Inside a round steel box of 99 mm bore, two M8 brass hexagon bolts (heads 13 mm across flats, 5.3 mm high) stand upright as 220 V DC terminals and must be kept off the steel floor and each other, with a 2,500 V test. The insulating mount for them is centred 11 mm from the box's axis, its length square to that offset; from its centre, the terminals are 13 mm to either side along its length, and the floor has M6 threads 33 mm to either side. Terminal nuts are tightened from above with no access below, the floor may reach 107 °C, and 200 mounts are needed a year.

The mount must insulate when hot and hold the bolts against turning. PPS-GF40 keeps useful strength well above 107 °C. I saw it from strip and mill it, which needs no mould at this volume.

The block is 80 × 30 × 25 mm, and its corners just fit the bore. From below, each terminal has a pocket 12 mm deep, so a 5.3 mm head ends 6.7 mm above the steel floor. The pocket is a slot 13.2 mm wide and 22 mm long: its straight sides hold two flats of the 13 mm head while the nut is tightened, and a round cutter can mill it.

Between the two pockets 12.8 mm of plastic remains, and 10 mm between a pocket and the nearest fixing hole. The holes are 9 mm for the terminals and 6.6 mm for the M6 screws.

CAD program (CadQuery, mm):

```python
"""Terminal board."""

import cadquery as cq

M6_CLEAR = 6.6
M8_CLEAR = 9
BOARD_L, BOARD_W, BOARD_T = 80, 30, 25
POCKET_L, POCKET_W, POCKET_H = 22, 13.2, 12  # holds a stud's head by its flats
STUDS = [(-13, 0), (13, 0)]
BOARD_SCREWS = [(-33, 0), (33, 0)]

pockets = (
    cq.Workplane("XY")
    .pushPoints(STUDS)
    .slot2D(POCKET_L, POCKET_W, 90)
    .extrude(POCKET_H)
)

result = (
    cq.Workplane("XY")
    .box(BOARD_L, BOARD_W, BOARD_T, centered=(True, True, False))
    .faces(">Z")
    .workplane()
    .pushPoints(BOARD_SCREWS)
    .hole(M6_CLEAR)
    .faces(">Z")
    .workplane()
    .pushPoints(STUDS)
    .hole(M8_CLEAR)
    .cut(pockets)
)
```
